This is the bridge of a bench soldering robot, 120 a year, fixed between two posts 660 mm apart; u runs from mid-length, v up from mid-height, w forward from the rails' seats. Each post has holes for four M5 screws at v = ±49.5, w = -24.5 and -66.5, and two 4 mm dowels at v = ±36, w = -16, and with its cover ends at w = -79.5. The beam carries two 12 mm rails, 636 long, at v = ±36, end blocks at u = ±325, a belt and clamp reaching back to w = -17.5 between v = -11 and 19, a 57 mm motor 56 deep at u = 298, an idler at u = -299, a home sensor at u = -250, v = -19.5, a lid over the motor's window, and on top a drag chain's foot near u = -3 and its strain relief at u = -27, whose leads come from the left post; a 12.3 kg head runs along it at 500 mm/s, on a saddle that crosses the beam's edges at w = 13, and may bend it by 0.05 mm.

The leads and motor need a hollow, the rails need straight seats, and both run the full length. An extrusion gives them in one piece; a welded box would warp, and a 660 mm hollow cannot be milled.

The section is 112 mm high with 3 mm walls. Its top and bottom alone give I = 2 x 3 x 64 x 54.5² = 1.14 million mm⁴, so 121 N at mid-span bends it about 0.01 mm. Four bosses in the hollow take the M5 threads.

Extruded faces are not true enough for rails, so the seats are milled, each with a 1.5 mm shoulder to push the rail against. A groove in the 6 mm floor gives the clamp 1 mm of room.

The motor enters through a 59 mm window in the back, with a notch for its lead. A 28 mm hole in the top lets the leads out to the chain. The idler's slot lets it move to tension the belt.

The model, in build123d:

```python
"""Beam. x = u, y = v and z = w, so it is drawn with its rails up. POST_Y, CHAIN_Y and X_SEAT_Y count back from the machine's front."""

from build123d import *

PITCH = {3: 0.5, 4: 0.7, 5: 0.8, 6: 1.0}
DOWEL = 4
DOWEL_L = 16
POST_X = 330
POST_Y = 523
POST_D = 110
POST_WALL = 5
BEAM_H = 112
POST_FRONT, POST_REAR = POST_Y - POST_D / 2, POST_Y + POST_D / 2
RAIL_V, SEAT_W, SEAT_H, STEM = 36, 14, 7, 6
DATUM_V, DATUM_W, DATUM_H = RAIL_V - 6, 2, 1.5  # the shoulder that a rail is pushed against
BED_TOP = -15.5
BED_BOTTOM = -21.5
BED_EDGE = 4
GROOVE_VS, GROOVE_W = (-12.5, 19.5), -18.5  # belt and clamp run in it
IDLER_BOLT_V = 23.5
IDLER_SLACK = 7
IDLER_PULL = 2
END_T = 10
SENSOR_V = -19.5
SENSOR_HOLES = 9
SENSOR_LEAD, LEAD_ASIDE, BUSH_D = 24, 4, 6  # the lead leaves through a bush beside the flag's way
X_AXIS = dict(length=2 * POST_X, rail=636, motor=298, idler=-299, saddle=100, cheek=58, blocks=30, travel=500, now=-47)
X_COVER_W = 30.5
BEAM_WALL = 3
BEAM_LIP_W = 11.5
BEAM_BOLT_V = 49.5
BEAM_BOLT_Y = 42
BEAM_WAY_D = 28
X_SEAT_Y = POST_FRONT + X_COVER_W
BEAM_BACK = X_SEAT_Y - POST_REAR
BEAM_BOLT_WS = (X_SEAT_Y - POST_Y, X_SEAT_Y - POST_Y - BEAM_BOLT_Y)
BEAM_DOWEL_W = -16
MOTOR_WINDOW = 59
LEAD_NOTCH = (26, 12)
MOTOR_LID_HOLES = (22, 35)
CHAIN_Y = 523
CHAIN_PITCH = 20
CHAIN_FIXED_X = -13
CHAIN_SCREW_Y = 15
GRIP_BAR_X = -14
GRIP_BOLT_Y = 29
RIGHT = (1, 0, 0)
LEFT = (-1, 0, 0)
BACK = (0, 1, 0)
UP = (0, 0, 1)
DOWN = (0, 0, -1)
HANGING = (Align.CENTER, Align.CENTER, Align.MAX)
CUT = Mode.SUBTRACT


def facing(point, way, across=None):
    """A place at a point, with its z along way."""
    return Location(Plane(origin=point, x_dir=across or (RIGHT if abs(way[0]) < 0.9 else BACK), z_dir=way))


def pair(size):
    return -size, size


def grid(x, y, z=0):
    return [(i, j, z) for i in pair(x) for j in pair(y)]


def rectangle(xs, ys):
    return [(xs[0], ys[0]), (xs[1], ys[0]), (xs[1], ys[1]), (xs[0], ys[1])]


def symmetric(half):
    """An outline from its right half."""
    return [*half, *[(-x, y) for x, y in reversed(half)]]


def outline(corners, inner=0, outer=0):
    """A face through corners, with one radius in its inside corners and one on its outside corners."""
    turns = [(b[0] - a[0]) * (c[1] - b[1]) - (b[1] - a[1]) * (c[0] - b[0]) for a, b, c in zip(corners[-1:] + corners, corners, corners[1:] + corners[:1])]
    sense = 1 if sum(a[0] * b[1] - a[1] * b[0] for a, b in zip(corners, corners[1:] + corners[:1])) > 0 else -1
    face = Face(Wire.make_polygon(corners[::sense]))
    for radius, side in ((inner, -sense), (outer, sense)):
        chosen = [Vector(c) for c, turn in zip(corners, turns) if turn * side > 0]
        if radius and chosen:
            face = face.fillet_2d(radius, [v for v in face.vertices() if any((Vector(v) - c).length < 1e-6 for c in chosen)])
    return face


def prism(plane, corners, depth, inner=0, outer=0, mode=Mode.ADD):
    """Extrudes an outline from a plane."""
    with BuildSketch(plane) as sketch:
        add(outline(corners, inner, outer))
    extrude(sketch.sketch, amount=depth, dir=plane.z_dir, mode=mode)


def box(xs, ys, zs, mode=Mode.ADD):
    with Locations((sum(xs) / 2, sum(ys) / 2, sum(zs) / 2)):
        Box(abs(xs[1] - xs[0]), abs(ys[1] - ys[0]), abs(zs[1] - zs[0]), mode=mode)


def drill(way, points, d, depth):
    """Holes from a face that looks along way."""
    with Locations(*[facing(p, way) for p in points]):
        Cylinder(d / 2, depth, align=HANGING, mode=CUT)


def tap(way, points, size, depth):
    """Blind threads, drilled three pitches deeper."""
    drill(way, points, size - PITCH[size], depth + 3 * PITCH[size])
    drill(way, points, size, depth)


def ream(way, points, depth):
    """Holes for dowels."""
    drill(way, points, DOWEL, depth)


def slots(plane, points, length, width, depth, angle=0):
    """Slots of an overall length, cut from a plane along its normal."""
    with BuildSketch(plane) as sketch:
        with Locations(*points):
            SlotOverall(length, width, rotation=angle)
    extrude(sketch.sketch, amount=depth, dir=plane.z_dir, mode=CUT)


def tension_slots(plane, points, width, depth, behind, ahead, angle=0):
    """Slots that reach unequally far from their points."""
    shift = Vector((ahead - behind) / 2, 0).rotate(Axis.Z, angle)
    slots(plane, [(p[0] + shift.X, p[1] + shift.Y) for p in points], width + behind + ahead, width, depth, angle)


def rail_holes(length, pitch=25):
    count = int((length - 10) // pitch) + 1
    return [(k - (count - 1) / 2) * pitch for k in range(count)]


def rail_screws(length):
    """Every second hole from each end takes a screw."""
    holes = rail_holes(length)
    return sorted({side * u for u in holes[: (len(holes) + 1) // 2 : 2] for side in (-1, 1)})


NEMA = {23: (56.4, 47.14, 38.1, 1.6, 8, 21, 14, 5, 18), 17: (42.3, 31, 22, 2, 5, 24, 9, 8, 15)}


def motor_bolts(size, x=0, y=0, z=0):
    return [(x + i, y + j, z) for i, j, _ in grid(NEMA[size][1] / 2, NEMA[size][1] / 2)]


def chain_screws(x, z):
    return [(x + CHAIN_PITCH / 2, CHAIN_Y + y, z) for y in pair(CHAIN_SCREW_Y)]


def grip_screws(x, z):
    return [(x + GRIP_BAR_X, CHAIN_Y + y, z) for y in pair(GRIP_BOLT_Y)]


def rail_seat(stock=0, floor=BED_TOP):
    """The rail's seat at v = 36, from the floor outside it to the inside; stock is milled off its top and its shoulder."""
    outer, inner, stem = RAIL_V + SEAT_W / 2, DATUM_V - DATUM_W, [RAIL_V + v for v in pair(STEM / 2)]
    return [(stem[1], floor), (stem[1], -SEAT_H), (outer, -SEAT_H), (outer, stock), (DATUM_V + stock, stock), (DATUM_V + stock, DATUM_H), (inner, DATUM_H), (inner, -SEAT_H), (stem[0], -SEAT_H), (stem[0], BED_TOP)]


def grooved(half):
    """A section from its right half, with the belt's groove in the middle of its floor."""
    whole, (left, right) = symmetric(half), GROOVE_VS
    return [*whole[: len(half)], (right, BED_TOP), (right, GROOVE_W), (left, GROOVE_W), (left, BED_TOP), *whole[len(half) :]]


def beam_section(stock=0):
    """The outline of the beam and of its hollow, with four screw bosses."""
    half, inside = BEAM_H / 2, BEAM_H / 2 - BEAM_WALL
    boss_v, (near, far) = BEAM_BOLT_V - 4.5, BEAM_BOLT_WS
    outside = [(half, BEAM_BACK), (half, BEAM_LIP_W), (inside, BEAM_LIP_W), (inside, BED_TOP), *rail_seat(stock)]
    hollow = [(inside, BEAM_BACK + BEAM_WALL), (inside, far - 5), (boss_v, far - 5), (boss_v, far + 5), (inside, far + 5), (inside, near - 5), (boss_v, near - 5), (boss_v, BED_TOP - BED_EDGE), (RAIL_V - 4, BED_TOP - BED_EDGE), (RAIL_V - 6, BED_BOTTOM)]
    return grooved(outside), symmetric(hollow)


def end_block_us(axis):
    return pair(axis["length"] / 2 - END_T / 2)


def sensor_u(axis):
    return -axis["travel"] / 2


def drive_holes(axis):
    """Holes for rails, end blocks, motor, idler and sensor."""
    floor = BED_TOP - BED_BOTTOM
    tap(UP, [(u, v, 0) for u in [*rail_screws(axis["rail"]), *end_block_us(axis)] for v in pair(RAIL_V)], 3, 7)
    drill(UP, [(axis["motor"], 0, BED_TOP)], NEMA[23][2] + 0.1, floor)
    drill(UP, motor_bolts(23, axis["motor"], 0, BED_TOP), 4, floor)
    drill(UP, [(axis["idler"], v, BED_TOP) for v in pair(IDLER_BOLT_V)], 4, floor)
    tension_slots(Plane.XY.offset(BED_BOTTOM), [(axis["idler"], 0)], 24, floor, IDLER_PULL, IDLER_SLACK)
    for u in end_block_us(axis):  # the shoulders end before the end blocks
        box((u - END_T / 2 - 0.5, u + END_T / 2 + 0.5), pair(RAIL_V), (0, DATUM_H), CUT)
    drill(UP, [(sensor_u(axis) + u, SENSOR_V, BED_TOP) for u in pair(SENSOR_HOLES)], 3, floor)
    drill(UP, [(sensor_u(axis) + SENSOR_LEAD, SENSOR_V - LEAD_ASIDE, BED_TOP)], BUSH_D, floor)  # the sensor's lead


BEAM_WAY_X, BEAM_WAY_Y = CHAIN_FIXED_X - 97, X_SEAT_Y - sum(BEAM_BOLT_WS) / 2
BEAM_DOWELS = [(u, v, BEAM_DOWEL_W) for u in pair(POST_X) for v in pair(RAIL_V)]
LID_SCREWS = [(X_AXIS["motor"] + u, v, BEAM_BACK) for u, v, _ in grid(*MOTOR_LID_HOLES)]

outside, hollow = beam_section()
with BuildPart() as beam:
    prism(Plane.YZ.offset(-POST_X), outside, 2 * POST_X)
    prism(Plane.YZ.offset(-POST_X), hollow, 2 * POST_X, mode=CUT)
    drive_holes(X_AXIS)
    window, half = Plane((X_AXIS["motor"], 0, BEAM_BACK)), MOTOR_WINDOW / 2
    prism(window, rectangle(pair(half), pair(half)), BEAM_WALL, outer=5.5, mode=CUT)
    slots(window, [(-half, 0)], 2 * LEAD_NOTCH[0], LEAD_NOTCH[1], BEAM_WALL)
    drill(DOWN, LID_SCREWS, 3, BEAM_WALL)
    drill(BACK, [(x, BEAM_H / 2, X_SEAT_Y - y) for x, y, _ in chain_screws(CHAIN_FIXED_X, 0) + grip_screws(CHAIN_FIXED_X, 0)], 3, BEAM_WALL)
    drill(BACK, [(BEAM_WAY_X, BEAM_H / 2, X_SEAT_Y - BEAM_WAY_Y)], BEAM_WAY_D, BEAM_WALL)  # cables to the drag chain
    for way in (LEFT, RIGHT):
        tap(way, [(way[0] * POST_X, v, w) for v in pair(BEAM_BOLT_V) for w in BEAM_BOLT_WS], 5, 13)
        ream(way, [p for p in BEAM_DOWELS if p[0] == way[0] * POST_X], DOWEL_L - POST_WALL + 2)

result = beam.part
```
